- Top half of the housing on a tug's handle; porters touch it all day.
- Datum: the handle's hinge; x along the neck toward the operator, z square to it. The lower half meets it at z = 0.
- Passing through the joint: neck, 80 × 40; handlebar arms, 55 wide and 33 high where they pass the wall, centred on x = 170.5; lever hubs, 14 mm, at x = 315; a moving pad, 107.5 wide at its rim, at the end.
- Emergency stop at x = 227: 16 mm thread, 30 mm head, flat seat at z = 37, wall at most 2 mm. It gets slapped hard.
- Key caps, 15 × 36, at (269, ±33) and (296, ±33); horn cap, 17 × 52, at (328, 0). Tops at z = 48, the horn's at 52. Each has a flange that stands out 1.8 mm all round, its top at z = 35.4. They need guiding.
- Circuit board, top face z = 26.6, held at (311, 0), (282.5, ±33) and (328, ±33).
- Screws from the lower half at (214, ±37) and (336, ±54), meeting this part at z = 12.
- 500 a year; small moulds are affordable.

Bosses, key guides and a snug fit on the lower half call for an injection moulding. I use ABS with a 2.5 mm wall, and a shape that needs no side slides: neck, arms, hubs and pad all pass through openings that are cut by the joint at z = 0, with draft away from it.

The key slots leave 0.6 mm round each cap. A 1.5 mm sleeve runs down from each slot to z = 36.2, guides the cap and keeps its flange in. Five bosses hold the board at its set height, and four longer ones take the housing's screws.

The emergency stop gets a sunk flat seat, 23 mm across, with a 16.2 mm hole; the wall there is 2 mm. Two cross ribs, at x = 214 and 240, stiffen the roof on either side of it against a slap. They are 1.4 mm thick at their edge, thin enough to limit sink marks outside. Two shallow panels take labels.

The model, in CadQuery:

```python
"""Upper shell."""

import math
import cadquery as cq

SIDES = (-1, 1)  # left, right
SHEET = 3
BOX_R = 6
NECK_W = 80
NECK_H = 40
GRIP_X = 315
WING_X = 169
WING_ROOT = (58, 33.6, 11, 9)
FORK_H = NECK_H - 2 * SHEET
CAST_DRAFT = 3
SHELL_T, HEAD_X, HEAD_R, HEAD_END, HEAD_TOP, HEAD_BOTTOM, HEAD_EDGE = 2.5, 120, 48, 374, 31, -33, 9
HEAD_PLAN, HEAD_W, HEAD_CROWN, HEAD_DRAFT, DRAFT = [(90, 54), (225, 57), (290, 70), (410, 70)], 90, 2, 7, 0.6
BOSSES = [(214, 37), (336, 54)]
BOARD_BOSSES = [(311, 0), *[(x, s * 33) for x in (282.5, 328) for s in SIDES]]
WELL_TOP = 12
BOARD_Z = 25
BOARD_T = 1.6
STOP_SEAT = 37
STOP_X = 227
HORN_X = 328
KEY_XS = (269, 296)
KEY_Y = 33
KEY_SIZE = (15, 36)
HORN_SIZE = (17, 52)
SLEEVE_Z = 36.2
SEAT_R = 11.5
LEVER_Y = 71
PAD_W = 109
PAD_RIM = 353
PAD_TOP = 34.5
PAD_EDGE = 10
PAD_HINGE = (341, 0, -32)
PAD_LUG_R = 6


def mirrored(spots):
    return [(x, s * y) for x, y in spots for s in SIDES]


KEY_SPOTS = [*mirrored([(x, KEY_Y) for x in KEY_XS]), (HORN_X, 0)]
KEYS = [*zip(KEY_SPOTS, [KEY_SIZE] * 4 + [HORN_SIZE])]


def round_corners(wire, r, chosen=lambda v: True):
    """Rounds the chosen corners of a flat outline."""
    return wire.fillet2D(r, [v for v in wire.Vertices() if chosen(v)])


def outline(points, r=0):
    """A closed outline with its corners rounded."""
    wire = cq.Wire.makePolygon([cq.Vector(x, y, 0) for x, y in points], close=True)
    return round_corners(wire, r) if r else wire


def symmetric(half):
    """Corners on both sides of the x axis."""
    return [*half, *[(x, -y) for x, y in reversed(half)]]


def prism(wire, plane, start, end, taper=0):
    """Sketches the outline at start along the plane's normal, and extrudes it to end."""
    return (
        cq.Workplane(plane)
        .workplane(offset=start)
        .placeSketch(cq.Sketch().face(wire))
        .extrude(end - start, taper=taper)
    )


def rounded(x0, x1, y0, y1, r=0):
    return outline([(x0, y0), (x1, y0), (x1, y1), (x0, y1)], r)


def wing_section(width, height, run, rise):
    """Flat above and below, with four bevels, and drafted from the parting."""
    x, z = width / 2, height / 2
    side = x - (z - rise) * math.tan(math.radians(CAST_DRAFT))
    upper = [(x, 0), (side, z - rise), (x - run, z), (run - x, z), (-side, z - rise)]
    return outline([*upper, *[(-u, -v) for u, v in upper]])


def head_profile():
    """From the side: a wedge with a round end."""
    centre = HEAD_END - HEAD_R
    ends = []
    for z, s in ((HEAD_TOP, 1), (HEAD_BOTTOM, -1)):
        run = HEAD_X + 2 - centre
        angle = math.atan2(z, run) - s * math.acos(HEAD_R / math.hypot(run, z))
        ends.append((centre + HEAD_R * math.cos(angle), HEAD_R * math.sin(angle)))
    profile = (
        cq.Workplane("XY")
        .moveTo(*ends[0])
        .lineTo(HEAD_X + 2, HEAD_TOP)
        .lineTo(HEAD_X, 0)
        .lineTo(HEAD_X + 2, HEAD_BOTTOM)
        .lineTo(*ends[1])
        .threePointArc((HEAD_END, 0), ends[0])
        .wire()
        .val()
    )
    return round_corners(profile, 16, lambda v: v.X < HEAD_X + 5)


def head_body(wall=0):
    """The outside of the upper shell, or with a wall the room in it: a ridged band between flared flanks."""
    profile = head_profile()
    if wall:
        profile = profile.offset2D(-wall)[0]
    band = prism(profile, "XZ", 0, HEAD_W, HEAD_CROWN).mirror("XZ", union=True)

    plan = round_corners(outline(symmetric(HEAD_PLAN)), 150, lambda v: HEAD_X < v.X < HEAD_END)
    plan = plan.offset2D(HEAD_W * math.tan(math.radians(HEAD_DRAFT)) - wall)[0]
    body = prism(plan, "XY", -HEAD_W, HEAD_W, HEAD_DRAFT).intersect(band)

    # the rims of the flanks, without the seams within them
    flank = body.faces().filter(lambda f: abs(f.normalAt().y) > 0.8).vals()
    edges = [e for f in flank for e in f.Edges()]
    rims = [e for e in edges if sum(e.isSame(other) for other in edges) == 1]
    body = body.newObject(rims).fillet(HEAD_EDGE - wall)
    return body.intersect(cq.Workplane("XY").box(1000, 400, 200, centered=(True, True, False)))


def notch(width, top, bottom, radii, ridge=0):
    """An opening across the parting, with draft to both sides; the radii are those of its lower and upper corners."""
    side = [(width / 2, bottom), (width / 2 + 0.5, 0), (width / 2, top - ridge)]
    opening = outline([*side, *[(0, top)] * bool(ridge), *[(-x, y) for x, y in reversed(side)]])
    for s, r in zip(SIDES, radii):
        opening = round_corners(opening, r, lambda v: abs(v.X) > 1 and s * v.Y > 1)
    return opening


def open_shell(part):
    """Cuts the ways for neck, wings, lever hubs and pad."""
    neck = notch(NECK_W + 1, NECK_H / 2 + 0.5, -NECK_H / 2 - 0.5, (BOX_R, BOX_R))
    wings = wing_section(WING_ROOT[0] - 0.5, FORK_H + 1, *WING_ROOT[2:]) if False else wing_section(
        WING_ROOT[0] - 0.5, FORK_H + 1, *WING_ROOT[2:]
    )
    pad = notch(PAD_W, PAD_TOP + 2.5, PAD_HINGE[2] - PAD_LUG_R - 2, (2, PAD_EDGE), HEAD_CROWN)
    return (
        part.cut(prism(neck, "YZ", HEAD_X - 1, HEAD_X + 14))
        .cut(prism(wings, "XZ", -LEVER_Y, LEVER_Y).translate((WING_X + 1.2, 0, 0)))
        .cut(prism(pad, "YZ", PAD_RIM - 6, HEAD_END + 1))
        .cut(cq.Workplane("XZ").center(GRIP_X, 0).circle(15 / 2).extrude(LEVER_Y, both=True))
    )


def boss(x, y, start, end, d, pilot=0):
    """A drafted post, d across at its free end, start; with a pilot it is cored from there."""
    length = end - start
    spread = length * math.tan(math.radians(DRAFT))
    foot = cq.Vector(x, y, start)
    post = cq.Workplane(obj=cq.Solid.makeCone(d / 2, d / 2 + spread, length, foot))
    if pilot:
        post = post.cut(cq.Workplane(obj=cq.Solid.makeCone(pilot / 2, pilot / 2 - spread, length, foot)))
    return post


def oblong(x, y, size, grow, start, end, taper):
    return (
        cq.Workplane("XY", origin=(x, y, start))
        .slot2D(size[1] + grow, size[0] + grow, 90)
        .extrude(end - start, taper=taper)
    )


def sink_panels(part, body, wall=0):
    """Two shallow label panels; the wall follows them."""
    floor = body.translate((0, 0, -1.5))
    for start, end, half in ((164, 176, 26), (340, 352, 17)):
        panel = prism(rounded(start - wall, end + wall, -half - wall, half + wall, 3 + wall), "XY", 20, 60)
        part = part.cut(panel.cut(floor))
    return part


inside = head_body(SHELL_T)
room = sink_panels(inside, inside, SHELL_T)
for x, y in mirrored(BOSSES):
    room = room.cut(boss(x, y, WELL_TOP, 60, 6.6, 2.8))
for x, y in BOARD_BOSSES:
    room = room.cut(boss(x, y, BOARD_Z + BOARD_T, 60, 5.6, 2.3))
room = room.cut(boss(STOP_X, 0, STOP_SEAT - 2, 60, 28))
for x, half in ((BOSSES[0][0], BOSSES[0][1] - 2.5), (STOP_X + 13, HEAD_W)):  # ribs that take a blow on the emergency stop
    room = room.cut(prism(rounded(x - 0.7, x + 0.7, -half, half), "XY", 26, 60, -DRAFT))
for (x, y), size in KEYS:  # sleeves that guide the keys and keep them in
    room = room.cut(oblong(x, y, size, 4.2, SLEEVE_Z, 60, -DRAFT))

outside = head_body()
shell = open_shell(outside.cut(room))
# flat seat and 16.2 hole for the emergency stop
shell = shell.cut(cq.Workplane(obj=cq.Solid.makeCone(SEAT_R, SEAT_R + 6, 6, cq.Vector(STOP_X, 0, STOP_SEAT))))
shell = shell.cut(cq.Workplane("XY", origin=(STOP_X, 0, STOP_SEAT)).circle(8.1).extrude(100, both=True))
for (x, y), size in KEYS:
    shell = shell.cut(oblong(x, y, size, 1.2, 32, 52, 1))
shell = sink_panels(shell, outside)

result = shell
```
